A toothed belt turns round an idler, and the idler needs an axle on its tensioning plate. Take the plate's upper face as z = 0, in mm.

The plate is 6 thick with an 8.00 reamed hole. Directly above it lies a web with a slot 11 wide, up to z 3, along which the axle moves when the belt is tightened. The idler runs on two 688 bearings (8 bore, 5 wide, inner ring 10.6 outside) with a 6 spacer between them. The stack starts at z 4.5 and ends at z 20.5. An M5 × 8 button-head screw from above must clamp both inner rings and the spacer.

The belt's middle is at z 12.5. At the motor's peak each strand pulls 175 N, so the axle carries 350 N sideways. The axle doesn't turn. Six per machine, 900 a year.

The worst section is where the pin leaves the plate: 350 N × 12.5 mm = 4.4 N m on 8 mm of solid steel, about 87 MPa. C45 carries that easily, and it turns well from bar.

The foot is 8.04 mm, a press fit in the reamed hole, with a chamfer to start it. Above it a 10.5 mm collar, 4.5 mm high, rests on the plate, passes the web's slot with 0.5 mm to spare and touches only the bearing's inner ring.

The bearing seat is 8 mm and ends at z 20, half a millimetre below the top of the stack. The screw's head therefore clamps the rings and not the pin. The M5 thread is 10 mm deep and its drilled hole ends well above the collar, so the loaded root stays solid.

Seat and thread are turned first, then the press end. Tumbled and oiled.

CAD program (CadQuery, mm):

```python
"""Idler pin. Here z = 0 lies 5 above the plate's upper face, which is at z = -5."""

import cadquery as cq

WEB = 5
PULLEY_LOW = -1.5
PULLEY_H = 18
TENSIONER_T = 6
PIN_D, PIN_COLLAR, PIN_PRESS, PIN_THREAD = 8, 10.5, 0.04, 10
PITCH = {3: 0.5, 4: 0.7, 5: 0.8, 6: 1, 8: 1.25, 12: 1.75}


def turned(profile):
    """Revolves an outline of (diameter, z) about z."""
    outline = cq.Workplane("XZ").polyline([(d / 2, z) for d, z in profile]).close()
    return outline.revolve(360, (0, 0, 0), (0, 1, 0))


def tapped(body, d, depth):
    """A thread at its major diameter. A blind one is drilled three pitches further."""
    pitch = PITCH[d]
    return (
        body.faces(">Z").workplane().hole(d, depth)
        .faces(">Z").workplane().hole(d - pitch, depth + 3 * pitch)
    )


PIN_SEAT = (PULLEY_LOW + 1, PULLEY_LOW + PULLEY_H - 1)
PIN_TOP = PIN_SEAT[1] - 0.5  # short, so that the screw clamps both inner rings and their spacer

foot, tight = -WEB - TENSIONER_T, PIN_D + PIN_PRESS
pin = turned([(0, foot), (tight - 1, foot), (tight, foot + 0.5), (tight, -WEB), (PIN_COLLAR, -WEB), (PIN_COLLAR, PIN_SEAT[0]),
              (PIN_D, PIN_SEAT[0]), (PIN_D, PIN_TOP - 0.4), (PIN_D - 0.8, PIN_TOP), (0, PIN_TOP)])
pin = tapped(pin, 5, PIN_THREAD)

result = pin
```
